The floor of a cell incubator's welded chamber is 643 mm wide inside and runs 500 mm from the mouth to a drawn back wall with 30 mm corners; the side walls, of 1 mm stainless sheet, begin 50 mm above it, and a roof of the same width, corners and seam height closes the chamber. A water pan, 262 mm wide and 340 mm long, is drawn out forwards over a soft gasket that stands 2.5 mm above the floor at the mouth. Underneath, a rail ends 55.5 mm behind the front edge, a flat heater foil begins at 101 mm, and two foam strips, centred 284 mm either side of the middle, bear the loaded chamber's 590 N. It meets water, 90% humidity, 70% ethanol and peroxide vapour, must wipe clean, and 2,000 chambers are built a year.

Seams in the corners would be hard to polish and would hold dirt. I fold the floor up into the walls instead: 30 mm inner radii, as on the back wall, then 20 mm of straight sheet to the seam. The weld lies on a flat wall, where torch and polishing wheel reach it.

The sheet is 1 mm 304, which stands the water, ethanol and peroxide and butt-welds evenly to 1 mm side walls. As the roof has the same section, one blank serves both, with its corners rolled and no large press tool.

Only the floor gets a bead, formed on the turret press. It is 2.5 mm high, with a top of 300 x 10 mm, and lies across the pan's path 89 mm behind the front edge. The pan rides up on it and tilts, so its front edge passes over the gasket instead of catching. The bead is wider than the pan, and sits between rail and heater foil, so both lie on flat metal.

The part in FreeCAD (millimetres):

```python
"""Liner floor.

The origin lies on the floor's upper face, in the middle of its width and length; the front edge is at y = -250.
LINER_Y, BEAD_Y and CHAMBER_Y count from the face of the cabinet's front plate, 1 mm before that edge.
"""

import FreeCAD as App
import Part
from FreeCAD import Vector
from math import sqrt

SHEET = 1
CHAMBER_X = 321.5
CHAMBER_H = 700
CHAMBER_Y = 523
CORNER = 30
LINER_Y = 1
BACK_DISH = 22
WALL_H = 600
WALL_L = CHAMBER_Y - BACK_DISH - LINER_Y
WALL_Y = LINER_Y + WALL_L / 2
BEAD_Y, BEAD_L, BEAD_W, BEAD_H = 90, 300, 10, 2.5


def bent_line(x, low, rise, r):
    y = -WALL_L / 2
    mid = r * (1 - 1 / sqrt(2))
    a, b = Vector(x, y, low + r), Vector(x - r, y, low)
    c, d = Vector(r - x, y, low), Vector(-x, y, low + r)
    return [
        Part.LineSegment(Vector(x, y, rise), a).toShape(),
        Part.Arc(a, Vector(x - mid, y, low + mid), b).toShape(),
        Part.LineSegment(b, c).toShape(),
        Part.Arc(c, Vector(mid - x, y, low + mid), d).toShape(),
        Part.LineSegment(d, Vector(-x, y, rise)).toShape(),
    ]


def make_liner_roof():
    x, rise = CHAMBER_X, (CHAMBER_H - WALL_H) / 2
    y = -WALL_L / 2
    face = bent_line(x, 0, rise, CORNER)
    other = bent_line(x + SHEET, -SHEET, rise, CORNER + SHEET)
    left = Part.LineSegment(Vector(-x, y, rise), Vector(-x - SHEET, y, rise)).toShape()
    right = Part.LineSegment(Vector(x + SHEET, y, rise), Vector(x, y, rise)).toShape()
    profile = Part.Face(Part.Wire(face + [left] + other[::-1] + [right]))
    return profile.extrude(Vector(0, WALL_L, 0))


def make_bead(low):
    x, y = (BEAD_L - BEAD_W) / 2, BEAD_Y - WALL_Y
    top = BEAD_W / 2
    foot = top + BEAD_H
    profile = Part.makePolygon([
        Vector(-x, y - foot, low),
        Vector(-x, y + foot, low),
        Vector(-x, y + top, low + BEAD_H),
        Vector(-x, y - top, low + BEAD_H),
        Vector(-x, y - foot, low),
    ])
    middle = Part.Face(profile).extrude(Vector(2 * x, 0, 0))
    ends = []
    for end, turn in ((x, -90), (-x, 90)):
        cone = Part.makeCone(foot, top, BEAD_H, Vector(0, 0, 0), Vector(0, 0, 1), 180)
        cone.Placement = App.Placement(Vector(end, y, low), App.Rotation(Vector(0, 0, 1), turn))
        ends.append(cone)
    return middle.multiFuse(ends).removeSplitter()


# the bead lifts the pan over the gasket
result = make_liner_roof().fuse(make_bead(0)).removeSplitter()
result = result.cut(make_bead(-SHEET)).removeSplitter()
Part.show(result)
```
